This part shuts a 9 kg battery pack into a mobile robot and carries the block with its charging contacts. One per robot, 200 a year.

Measure from the pack's rear face, the centre line and the base plate's top.
- Two brackets have M4 nuts 208 mm apart, 14 up. Their faces lie 2 behind the pack.
- The contact block's inner face lies 30 behind the pack, with two M4 threads 96 apart, 14 up.
- Cable lugs, live while charging and 16 in diameter, lie on that face 64 apart, 24 up. Their cables leave upward. Keep 3 clear.
- Foam pads, 14 x 16 and 3 thick, fill the 2 mm gap at 77 each side of centre and need a flat backing.
- The pack's pull strap starts 28 up.

The charging station presses on the block with 40 N. The pack pushes back with 22 N in braking on a ramp. Staff remove the part from behind to change packs.

The two fixing planes are 28 mm apart, so a strip bent into a bridge with outward feet joins them in one piece. It is laser-cut from 3 mm mild steel, bent four times and zinc-plated.

The feet reach past the nuts to 228 mm overall and back the foam pads. The bridge is 132 mm wide outside, so its legs stand outside the block's screws. At 24 mm wide and centred 14 up, the strip ends 26 above the base plate, under the pull strap.

The live lugs would touch a plain strip. Two notches, 24 wide and open at the top, keep the steel 4 mm from them and let the cables out. They leave 10 mm of web. At worst 20 N acts 72 mm from each foot's screw: 1,440 / 15 mm³ = 96 MPa, under the steel's 235. All holes are 4.5 mm, for M4.

The model, in build123d:

```python
"""Battery gate. z = 0 is the feet's front face, 2 behind the pack, and z points to the rear; y = 0 lies 14 above the base plate's top, and y points downward."""

from functools import cache
from build123d import *

SIDES = (1, -1)
WALL = 3
BATTERY = (180, 260, 95)
BATTERY_Y = 52
BATTERY_REAR = BATTERY_Y + BATTERY[1] / 2
PAD = (14, 16, 3)
PAD_SQUEEZE = 1
GATE_T, GATE_W, GATE_SPAN, GATE_FOOT, GATE_HOLES, GATE_NOTCH = 3, 24, 132, 48, 208, 24
GATE_Y = BATTERY_REAR + PAD[2] - PAD_SQUEEZE
CONTACT_BLOCK = (110, 32, 44)
CONTACT_Y = 228
CONTACT_HOLES = 96
CONTACT_PITCH = 64
CONTACT_Z = 24
SHEET_T = 2
BRACKET_HOLE = 14
CLEAR = {3: 3.4, 4: 4.5, 5: 5.5, 6: 6.6}


def pierce(place, outline, depth=3 * WALL):
    """A cutter that passes through a wall at that place."""
    return extrude(place * outline, amount=depth, both=True, mode=Mode.PRIVATE)


def drilled(place, d, depth=2 * WALL):
    return Solid.make_cylinder(d / 2, 2 * depth, Plane(place).offset(-depth))


def oblong(w, h, r=None):
    with BuildSketch(mode=Mode.PRIVATE) as outline:
        if r:
            RectangleRounded(w, h, r)
        else:
            SlotOverall(w, h)
    return outline.sketch


def strip(line, thickness, width):
    """Sheet bent square along a centre line (x, z), with an inside radius of one thickness and its width along y."""
    with BuildPart(mode=Mode.PRIVATE) as bent:
        with BuildSketch(Plane.XZ):
            with BuildLine():
                FilletPolyline(*line, radius=1.5 * thickness)
            trace(line_width=thickness)
        extrude(amount=width / 2, both=True)
    return bent.part


def hat(span, height, foot, t=SHEET_T):
    """Centre line of a bridge with outward feet; span and height are outside sizes."""
    half = [(span / 2 + foot, t / 2), (span / 2 - t / 2, t / 2), (span / 2 - t / 2, height - t / 2)]
    return [(-x, z) for x, z in half] + half[::-1]


GATE_H = CONTACT_Y - CONTACT_BLOCK[1] / 2 - GATE_Y
GATE_LINE = hat(GATE_SPAN, GATE_H, GATE_FOOT, GATE_T)


@cache
def make_battery_gate():  # its y points downward in the robot
    with BuildPart() as gate:
        add(strip(GATE_LINE, GATE_T, GATE_W))
        add([drilled(Pos(s * x / 2, 0, z), CLEAR[4]) for s in SIDES for x, z in ((GATE_HOLES, 0), (CONTACT_HOLES, GATE_H))], mode=Mode.SUBTRACT)
        for s in SIDES:  # notches keep it 4 clear of the contacts' lugs
            add(pierce(Pos(s * CONTACT_PITCH / 2, BRACKET_HOLE - CONTACT_Z - GATE_NOTCH / 2, GATE_H), oblong(GATE_NOTCH, 2 * GATE_NOTCH, 10)), mode=Mode.SUBTRACT)
    return gate.part


result = make_battery_gate()
```
